- Closes the rod end of a 32 mm air cylinder, and carries the rod's bush and seals.
- Datum is the tube's end face, depths inward. The tube's bore is 35 mm to 6.0, then a cone from 34 to 33.2 mm, then 33.2 mm to 14.
- A DIN 472 35 x 1.5 ring holds the collar; its groove runs from 3.0 to 4.6.
- The piston assembly stops at 15.0. Air enters through a 2.5 mm hole centred at 12.5 and must reach the piston.
- Rod: 16 mm, sliding at up to 500 mm/s.
- To be housed: a bush 19.06 mm h7 x 4.5, which the piston must never touch; a U-cup 16 x 21 x 2.4; an O-ring 30.5 x 1.5.
- 10 bar pushes the collar outward with 665 N.
- 3,000 a year, in dust and oil mist.

Every surface is round about one axis, so it is turned from 6061-T6 bar and anodised. It is 13.5 mm long, with its inner face at 14.5, half a millimetre short of the piston assembly.

The first 3 mm is a 29 mm nose. In the 33.2 mm seat that leaves a ring 2.1 mm wide, which carries air from the port hole round to the piston. The body behind it is 33.12 mm, a close slide in the seat.

A 34.8 mm brim, with its outer face at 4.7, passes the 665 N to the circlip. The bush pocket is 19 mm H7 and 5 mm deep, so the 4.5 mm bush sits 0.5 mm below the face.

The O-ring groove is 30.8 mm across, which leaves 1.2 mm for a 1.5 mm cord, a 20% squeeze. The U-cup has a 21 mm groove, 2.65 mm wide.

The U-cup only keeps the air in: without a wiper, dust on the rod would get through the 16.5 mm hole to the seal and the bush. So a boss 23 mm across reaches out through the circlip to 1.0 from the tube's end face, with a groove 20 mm across from 2.0 to 4.5 for a 16 mm rod wiper, which snaps in from outside. The boss passes between the circlip's eyes, which close to 23.6 mm as the ring goes in. Its mouth is 18 mm across, so that the wiper's lip has room and sheds the dust outward. The lip must not stand out of the boss, because the retracted rod's spanner flats come in to 0.5.

The part in build123d (millimetres):

```python
"""Rod collar. Closes the rod end; z = 0 is its inner face."""

from build123d import *

EDGE = 0.3  # lead-in on bores and spigots
SEAT_D = 33.2
MOUTH_DEPTH = 6  # of the circlip's bore, which the O-ring passes untouched
ROD_COLLAR_DEPTH = 14.5
RING_BORE = 35
RING_GROOVE_W = 1.6
RING_RIM = 3
COLLAR_D = SEAT_D - 0.08
NOSE_D, NOSE_L = 29, 3  # leaves a ring-shaped air way to the piston
RING_PLAY = 0.1
ROD_COLLAR_L = ROD_COLLAR_DEPTH - RING_RIM - RING_GROOVE_W - RING_PLAY
BRIM_D, BRIM_Z, BRIM_EDGE = RING_BORE - 0.2, ROD_COLLAR_DEPTH - MOUTH_DEPTH, 0.1
ROD_HOLE = 16.5
GASKET_GROOVE_D, GASKET_GROOVE_W, GASKET_GROOVE_Z = SEAT_D - 2.4, 2, 4.1  # from the inner face
SEAL_GROOVE_D, SEAL_GROOVE_W, SEAL_GROOVE_Z = 21, 2.65, 6.1  # from the inner face
WIPER_BOSS_D, WIPER_BOSS_END = 23, ROD_COLLAR_DEPTH - 1  # through the circlip, to 1 inside the tube's end face
WIPER_GROOVE_D, WIPER_GROOVE_W, WIPER_GROOVE_Z = 20, 2.5, 10  # from the inner face
WIPER_MOUTH_D = 18  # gives the wiper's lip room to shed dust
BUSH_SEAT_D = 19
BUSH_SEAT_L = 5
ROD_D = 16
BASE = (Align.CENTER, Align.CENTER, Align.MIN)


def ring_section(d1, d2, z, width):
    """Sketch of a square ring or groove between two diameters, from z on."""
    with BuildSketch(Plane.XZ) as section:
        with Locations(((d1 + d2) / 4, z + width / 2)):
            Rectangle(abs(d2 - d1) / 2, width)
    return section.sketch


def rims(builder, *places):
    """The circular edges at the given (diameter, z) places."""
    return [edge for edge in builder.edges().filter_by(GeomType.CIRCLE)
            if any(abs(2 * edge.radius - d) < 0.001 and abs(edge.arc_center.Z - z) < 0.001 for d, z in places)]


with BuildPart() as collar:
    for d, z in ((NOSE_D, 0), (COLLAR_D, NOSE_L), (BRIM_D, BRIM_Z)):
        with Locations((0, 0, z)):
            Cylinder(d / 2, ROD_COLLAR_L - z, align=BASE)
    Cylinder(WIPER_BOSS_D / 2, WIPER_BOSS_END, align=BASE)
    Hole(ROD_HOLE / 2)
    with Locations((0, 0, WIPER_BOSS_END)):
        Hole(WIPER_MOUTH_D / 2, WIPER_BOSS_END - WIPER_GROOVE_Z)
    Cylinder(BUSH_SEAT_D / 2, BUSH_SEAT_L, align=BASE, mode=Mode.SUBTRACT)
    chamfer(rims(collar, (NOSE_D, 0), (BUSH_SEAT_D, 0), (COLLAR_D, NOSE_L), (BRIM_D, ROD_COLLAR_L),
                 (WIPER_BOSS_D, WIPER_BOSS_END), (WIPER_MOUTH_D, WIPER_BOSS_END)), EDGE)
    chamfer(rims(collar, (BRIM_D, BRIM_Z)), BRIM_EDGE)
    revolve(ring_section(GASKET_GROOVE_D, SEAT_D, GASKET_GROOVE_Z, GASKET_GROOVE_W), Axis.Z, mode=Mode.SUBTRACT)
    revolve(ring_section(ROD_D, SEAL_GROOVE_D, SEAL_GROOVE_Z, SEAL_GROOVE_W), Axis.Z, mode=Mode.SUBTRACT)
    revolve(ring_section(ROD_D, WIPER_GROOVE_D, WIPER_GROOVE_Z, WIPER_GROOVE_W), Axis.Z, mode=Mode.SUBTRACT)

result = collar.part
```
